- Hand lever that frees a vise's half nut. Datum: its shaft's axis and the vise's middle plane.
- Bearings: iron cheeks from 17.5 to 38 mm either side, bored 13 mm on the near side and 11 mm on the far side. The lever goes in from the near side, after the nut.
- Nut: an 11 mm thick yoke on the middle plane, with an eye 19 mm long and 14 mm high. Springs lift it with 105 N. Engaged, the eye's floor lies 0.8 mm below the axis; released, it must be at least 4 mm lower.
- The lever must stay at either end by itself, 90 to 150 degrees apart.
- Stop: a 6 mm pin, 13 mm behind the axis, standing 10 mm out of the far cheek.
- Foot: the vise's round foot lies under the grip, its rim 4.5 mm above the axis. Laid back, with the nut engaged, the grip therefore rises 17 degrees toward the rear.
- Thrown with work still gripped, it may have to pull 0.8 kN.
- 4,000 a year; oily hands.

Shaft and grip are one C45 forging, made flat in one parting plane. The shaft is turned and ground to 12.95 mm, and to 10.95 mm for the far bearing.

The lever enters through the near bore, so the cam can't stand proud. It is milled into the shaft, 16 mm wide: one flat 0.8 mm from the axis and another 6.1 mm from it, joined by a round nose. The nut drops 5.3 mm between them. The sprung yoke rests on a flat at either end, which keeps the lever there. The nose is induction hardened to 54 HRC, because 0.8 kN on a small radius would wear soft steel.

A 5 mm cross hole, 41.5 mm out, takes a pin 28 mm long that stands out on both sides. Each side meets the stop 25 degrees early, so the swing is 180 − 2 × 25 = 130 degrees.

The grip is 56 mm long and thickens to 12 mm for oily fingers. The lever is zinc plated, then baked to drive out hydrogen.

The part in OpenSCAD (millimetres):

```openscad
// Release lever.

$fn = 96;
eps = 0.01;

BODY_W = 76;
LEVER_REST = 17;
LEVER_SWING = 130;
LEVER_D = 12.95;
NECK_D = 8.5;
GRIP_D = 12;
GRIP_L = 56;
LEVER_NECK = 45;
LEVER_BEND_R = 7;
LEVER_BEND = 80;
FAR_D = 10.95;
LEVER_STEP = 17;
LEVER_END = 49;
LEVER_PIN_Y = 41.5;
LEVER_PIN_D = 5;
CAM_W = 16;
CAM_SHUT = 0.8;
CAM_OPEN = 6.1;
CAM_NOSE = 2;
STOP_PIN_LEAN = -LEVER_SWING / 2;  // from upright, with the lever laid back

function arc(centre, r, from, to, steps = 24) =
    [for (i = [0 : steps])
        let (a = from + (to - from) * i / steps)
        centre + r * [cos(a), sin(a)]];

module shaft() {
    rotate([-90, 0, 0])
        rotate_extrude()
            polygon(concat(
                [
                    [0, LEVER_END],
                    [FAR_D / 2 - 1, LEVER_END],
                    [FAR_D / 2, LEVER_END - 1],
                    [FAR_D / 2, LEVER_STEP],
                    [LEVER_D / 2, LEVER_STEP]
                ],
                arc([LEVER_D / 2 - 5, 5 - LEVER_NECK], 5, 0, -90),
                [[0, -LEVER_NECK]]
            ));
}

module neck() {
    translate([0, -BODY_W / 2, 0])
        rotate([90, 0, 0])
            cylinder(d = NECK_D, h = LEVER_NECK - BODY_W / 2 + eps);

    translate([-LEVER_BEND_R, -LEVER_NECK, 0])
        rotate([0, 0, -LEVER_BEND])
            rotate_extrude(angle = LEVER_BEND)
                translate([LEVER_BEND_R, 0])
                    circle(d = NECK_D);
}

// The grip stands on z = 0, with a shallow cone and a rounded rim at its end.
module grip() {
    rim_r = 1;
    corner = [GRIP_D / 2, GRIP_L - 0.6];
    to_neck = [NECK_D / 2, 0] - corner;
    to_tip = [0, GRIP_L] - corner;
    u = to_neck / norm(to_neck);
    v = to_tip / norm(to_tip);

    rotate_extrude()
        hull() {
            polygon([[0, -eps], [NECK_D / 2, -eps], [0, GRIP_L]]);
            translate(corner + rim_r * (u + v) / abs(cross(u, v)))
                circle(r = rim_r);
        }
}

// The shaft lies on y and the grip points along -x, both in the parting plane z = 0.
//
// Laid back in the vise, the lever is turned by LEVER_REST about y, so that the grip rises toward the rear (-x).
module lever_forging() {
    shaft();
    neck();
    translate([-LEVER_BEND_R, -LEVER_NECK, 0])
        rotate([0, 0, -LEVER_BEND])
            translate([LEVER_BEND_R, 0, 0])
                rotate([90, 0, 0])
                    grip();
}

// What is cut away around the cam: a deep flat below, a round nose, and a shallow flat that comes down when it is thrown.
module cam_cutter() {
    nose_reach = LEVER_D / 2 - CAM_NOSE;
    nose = asin((CAM_NOSE - CAM_SHUT) / nose_reach);
    flat_mid = LEVER_SWING - 90;

    translate([0, CAM_W / 2, 0])
        rotate([90, 0, 0])
            rotate([0, 0, LEVER_REST])
                linear_extrude(CAM_W) {
                    // deep flat and nose
                    polygon(concat(
                        [[-LEVER_D, -CAM_SHUT]],
                        arc(nose_reach * [cos(nose), sin(nose)], CAM_NOSE, -90, nose),
                        [
                            LEVER_D * [cos(nose), sin(nose)],
                            [LEVER_D, -LEVER_D],
                            [-LEVER_D, -LEVER_D]
                        ]
                    ));
                    // shallow flat
                    rotate(flat_mid)
                        translate([CAM_OPEN, -LEVER_D])
                            square([LEVER_D, 2 * LEVER_D]);
                }
}

module stop_pin_hole() {
    translate([0, LEVER_PIN_Y, 0])
        rotate([0, STOP_PIN_LEAN - LEVER_REST, 0])
            cylinder(d = LEVER_PIN_D, h = 2 * LEVER_D, center = true);
}

difference() {
    lever_forging();
    cam_cutter();
    stop_pin_hole();
}
```
